When the operator adjusts a collet's grip, a small sprung plunger has to click into 24 V-grooves on a rotating plate. The grooves are 1 mm deep, with flanks 30° from the plate's face, on a 31 mm radius. The plunger slides in a second plate whose near face is 5.8 mm from the grooved one. Its hole there is 3 mm wide for 4 mm, then 4.2 mm wide. A spring 3.6 mm across pushes from behind with 9 N in the groove and 11 N on the crest; its far end is fixed 13.5 mm behind the near face, and it needs about 7 mm of length. The grooved plate can be taken away for service, and the plunger must not fall out then. Greased; 500 a year.

A plain pin would drop out once the grooved plate is gone, so this one has a head. It is 4.05 mm across and 2 mm long, too big for the 3 mm guide, and it gives the spring a seat.

The body is 2.9 mm thick. The tip is a cone with the grooves' own 30° flanks, ending in a 0.8 mm flat, so it rests on the flanks and not on the groove's bottom. At 13 mm overall it leaves the spring 7 mm, and the head stops 0.45 mm above its ledge, so the spring always presses on the groove.

Climbing out takes about 11 × tan 30° = 6 N at 31 mm, or 0.2 N m before friction, which fingers manage easily. It is turned from O1 tool steel and hardened, because the tip rubs at every click.

CAD program (CadQuery, mm):

```python
"""Detent."""

from math import radians, tan
import cadquery as cq


def slope(angle):
    return tan(radians(angle))


DETENT_D = 3
DETENT_L = 13
DETENT_TIP = 0.8
DETENT_BORE, DETENT_HEAD_L = 4.2, 2  # its head keeps the detent in the plate
CLICK_ANGLE = 30

DETENT_OUTSIDE = [(DETENT_TIP, 0), (DETENT_D - 0.1, (DETENT_D - 0.1 - DETENT_TIP) / 2 * slope(CLICK_ANGLE)),
                  (DETENT_D - 0.1, DETENT_L - DETENT_HEAD_L), (DETENT_BORE - 0.15, DETENT_L - DETENT_HEAD_L), (DETENT_BORE - 0.15, DETENT_L)]

detent = (
    cq.Workplane("XZ")
    .polyline([(0, 0), *[(d / 2, z) for d, z in DETENT_OUTSIDE], (0, DETENT_L)])
    .close()
    .revolve(360, (0, 0), (0, 1))
)

result = detent
```
